- Seals the rear cover of a motor to its housing against dust and splashed water, IP54, at up to about 85 °C.
- Positions are from the centre of the joint.
- Cover: 56 mm square, corners rounded to 73 mm diameter. Housing: opening 25.2 mm from the centre at its flats.
- The cover's four corner stops hold the faces 0.8 mm apart. They begin 34.4 mm out along the diagonals and are 6.4 mm wide.
- M3 cover screws at (±22.7, ±22.7) pass through the joint; their clearance holes aren't sealed. On the inner side of each screw, the faces of cover and housing end 3.2 mm from its centre.
- Ribs inside the cover reach 24.95 mm from the centre and pass through the joint.
- 12,000 a year; the joint is opened for service.

Because the screw holes leak, the sealing line has to run inside them. The gasket therefore has an open slot round each screw, 3.4 mm wide, with a 3 mm band of rubber passing on the inner side. The faces end 3.2 mm from the screw's centre, so only 3.2 − 1.7 = 1.5 mm of that band is squeezed; the rest overhangs the room inside. This is the narrowest place in the seal, and the first to look at in a splash test.

It is 1.0 mm NBR sheet. The stops leave 0.8 mm, so the squeeze is 20% however hard the screws are pulled. The corners are cut off 34.1 mm out, 0.3 mm short of the stops, since rubber caught under a stop would hold the joint open.

Along the flats the band runs from 25.1 to 28 mm. Its inner edge lies 0.15 mm outside the cover's ribs, which centre it. A flat outline without narrow bridges comes out of the sheet in one stroke of a steel-rule die.

CAD program (FreeCAD, mm):

```python
"""Gasket."""

import math
import FreeCAD as App
import Part
from FreeCAD import Vector

M3_CLEAR = 3.4
GASKET_T = 1
GASKET_W = 3
STOP_AT = 34.4
STOP_PLAY = 0.3
COVER = 56
COVER_SCREW = 22.7


def polar(radius, angle):
    return radius * math.cos(math.radians(angle)), radius * math.sin(math.radians(angle))


def turned(points, angle):
    """Corners (x, y, radius), turned about the axis."""
    c, s = polar(1, angle)
    return [(x * c - y * s, x * s + y * c, radius) for x, y, radius in points]


def around(points, count):
    return [p for k in range(count) for p in turned(points, 360 * k / count)]


def both_sides(points):
    """Corners above the x axis, led in by their mirror image."""
    return [(x, -y, radius) for x, y, radius in reversed(points)] + points


def outline(points):
    """A face through corners (x, y, radius), given anticlockwise."""
    corners = [Vector(x, y, 0) for x, y, radius in points]
    arcs = []
    for k, (x, y, radius) in enumerate(points):
        corner = corners[k]
        back = (corners[k - 1] - corner).normalize()
        ahead = (corners[(k + 1) % len(corners)] - corner).normalize()
        half_angle = back.getAngle(ahead) / 2
        reach = radius / math.tan(half_angle)
        middle = (back + ahead).normalize() * (radius / math.sin(half_angle) - radius)
        arcs.append((corner + back * reach, corner + middle, corner + ahead * reach))
    edges = []
    for k, (start, middle, end) in enumerate(arcs):
        edges.append(Part.LineSegment(arcs[k - 1][2], start).toShape())
        edges.append(Part.Arc(start, middle, end).toShape())
    return Part.Face(Part.Wire(edges))


def chamber_corners(flat, inset, inside_r, outside_r):
    """A square room whose corners give way to the cover screws."""
    return around([(flat, inset, inside_r), (inset, inset, outside_r), (inset, flat, inside_r)], 4)


def gasket_corners():
    """Outside and inside of the gasket, which passes inside the cover screws and stays clear of the cover's stops."""
    half, cut, slot = COVER / 2, STOP_AT - STOP_PLAY, M3_CLEAR / 2
    corner = both_sides([(COVER_SCREW * math.sqrt(2) - slot, slot, slot - 0.1), (cut, slot, 0.8), (cut, half * math.sqrt(2) - cut, 1)])
    return around(turned(corner, 45), 4), chamber_corners(half - GASKET_W + 0.1, COVER_SCREW - slot - GASKET_W - 0.1, 1, slot + GASKET_W)


outside, inside = gasket_corners()
thickness = Vector(0, 0, GASKET_T)
gasket = outline(outside).extrude(thickness).cut(outline(inside).extrude(thickness))

result = gasket
Part.show(result)
```
